- Inner half of the joint that lets a drone's arm hang down for transport. 1,800 a year.
- Datum: x = 0 at the fold pin, outward along the arm; z = 0 on the arm tube's axis.
- Arm tube: 30 mm outside, ends at x = −11, with holes for M3 screws on both sides at x = −39 and −18.
- Pin: 5 mm shoulder screw, 25 mm shoulder, level across the arm at z = −21.
- Outer half: a tongue 11.8 mm wide on the pin, and a round face that butts at x = 25. Its flat underside, 7.5 mm below the pin, must stop the arm at 90° down.
- Locking nut: M39 × 1.5, reaching back to x = 15.
- Catch: 8 mm wide leaf on top at z = 21, two M3 screws at x = −9 and −3.
- An XT60 plug, which needs a 19 mm hole, passes through above the tongue, whose top is at z = −7.
- Load: 117 N upward at x = 362. Wet, outdoors.

Lift presses the top of the butting faces together and pulls on the pin: 117 × 362 / 39.5 = 1.1 kN. The lug's two cheeks, 6.5 mm each, bear it at 1,100 / (13 × 5) = 17 MPa, which 6061-T6 hardly notices.

Seen along the arm, the piece is a keyhole: a 40 mm round, a 25 mm wide lug below and a 10 mm pad on top for the catch. An extruded profile brings all three. Turning then takes the tube end down to 36 mm and cuts the threaded nose.

The tube is bonded 38 mm deep in a 30.2 mm bore against a shoulder, and four screws back up the bond. Beyond it a 24 mm bore leaves 12 + 7 = 19 mm above the tongue, which passes the plug.

The slot is 12 mm wide, 0.1 mm clear on each side of the tongue. It ends 7.5 mm behind the pin, so its end wall is the 90° stop and no separate stop is needed. A cutter from below would round that wall's corners: a 10 mm one would hold the tongue's square edges 4 mm off the wall, and the arm short of 90°. So the slot is milled from its open front, 25 + 7.5 = 32.5 mm deep, with a square end mill, whose flat end leaves the corners sharp. Anodising protects the finished piece.

CAD program (CadQuery, mm):

```python
"""Fold fork. The inner half of a fold: the tube's socket, the slotted lug, and the threaded nose."""

import cadquery as cq

PITCH = {3: 0.5, 4: 0.7, 5: 0.8}
LEAD_IN = 0.5
FOLD_DROP = 21
TUBE_D = 30
GLUE_SEAT = TUBE_D + 0.2
FORK_BACK, FORK_SEAT, FORK_FACE = -49, -11, 25
FORK_D, KNUCKLE_D, CABLE_BORE, FORK_GROOVE = 36, 40, 24, (35, -45, -43)  # a groove: diameter, from, to
LUG_FROM, LUG_TO, LUG_W, LUG_DROP, PAD_H, PAD_W = -14, 13, 25, 30, 21, 10
LOCK_D = 39
NOSE_RELIEF = (37, LUG_TO, 15.5)
SLOT_W = 12
EYE_R = 7.5
PIN_D = 5
FORK_SCREW_XS = (-39, -18)
PAWL_SCREW_XS = (-9, -3)
FORK_OUT = [(FORK_D / 2 - LEAD_IN, FORK_BACK), (FORK_D / 2, FORK_BACK + LEAD_IN), (FORK_D / 2, LUG_FROM), (29, LUG_FROM), (33, LUG_FROM + 4),
            (33, LUG_TO - 7), (26, LUG_TO), (LOCK_D / 2, LUG_TO), (LOCK_D / 2, FORK_FACE - 1), (LOCK_D / 2 - 1, FORK_FACE)]
FORK_IN = [(GLUE_SEAT / 2 + LEAD_IN, FORK_BACK), (GLUE_SEAT / 2, FORK_BACK + LEAD_IN), (GLUE_SEAT / 2, FORK_SEAT), (CABLE_BORE / 2 + 1, FORK_SEAT),
           (CABLE_BORE / 2, FORK_SEAT + 1), (CABLE_BORE / 2, FORK_FACE - 1), (CABLE_BORE / 2 + 1, FORK_FACE)]
# a hole: at, along, diameter, depth, thread (the tapped length)
FORK_PIN_HOLE = ((0, LUG_W / 2, -FOLD_DROP), (0, -1, 0), PIN_D, LUG_W + 3, 0)
FORK_HOLES = [((x, s * FORK_D / 2, 0), (0, -s, 0), 3, 6, 4) for x in FORK_SCREW_XS for s in (-1, 1)] + [((x, 0, PAD_H), (0, 0, -1), 3, 6, 4.5) for x in PAWL_SCREW_XS]


def half_section(outside, inside):
    """What lies between two lines of (radius, place along the x axis)."""
    points = [(x, r) for r, x in outside + inside[::-1]]
    return cq.Workplane("XZ").polyline(points).close()


def rod(at, along, d, length):
    return cq.Workplane(cq.Plane(origin=at, normal=along)).circle(d / 2).extrude(length)


def groove(d, start, end):
    """Turned round the x axis."""
    return cq.Workplane("YZ", origin=(start, 0, 0)).circle(d).circle(d / 2).extrude(end - start)


def drill(body, holes):
    """Plain and tapped holes; a tapped one runs on at its core size."""
    for at, along, d, depth, thread in holes:
        body = body.cut(rod(at, along, d - PITCH[d] if thread else d, depth))
        if thread:
            body = body.cut(rod(at, along, d, thread))
    return body


def fork_blank():
    length = -2 * FORK_BACK
    knuckle = cq.Workplane("YZ", origin=(FORK_BACK, 0, 0)).circle(KNUCKLE_D / 2).extrude(length)
    lug = cq.Workplane(origin=(0, 0, -LUG_DROP / 2)).box(length, LUG_W, LUG_DROP).edges("|X").fillet(2)
    pad = cq.Workplane(origin=(0, 0, PAD_H / 2)).box(length, PAD_W, PAD_H).edges("|X").fillet(0.5)
    return knuckle.union(lug).union(pad)


fork = fork_blank().intersect(half_section(FORK_OUT, FORK_IN).revolve(360, (0, 0, 0), (1, 0, 0)))
fork = fork.cut(groove(*FORK_GROOVE)).cut(groove(*NOSE_RELIEF))

# milled from the front, which leaves the end wall's corners sharp for the tongue
slot = cq.Workplane(origin=(-EYE_R, 0, -LUG_DROP)).box(FORK_FACE + EYE_R, SLOT_W, LUG_DROP, centered=(False, True, False))
fork = fork.cut(slot)
fork = drill(fork, [FORK_PIN_HOLE, *FORK_HOLES])

result = fork
```
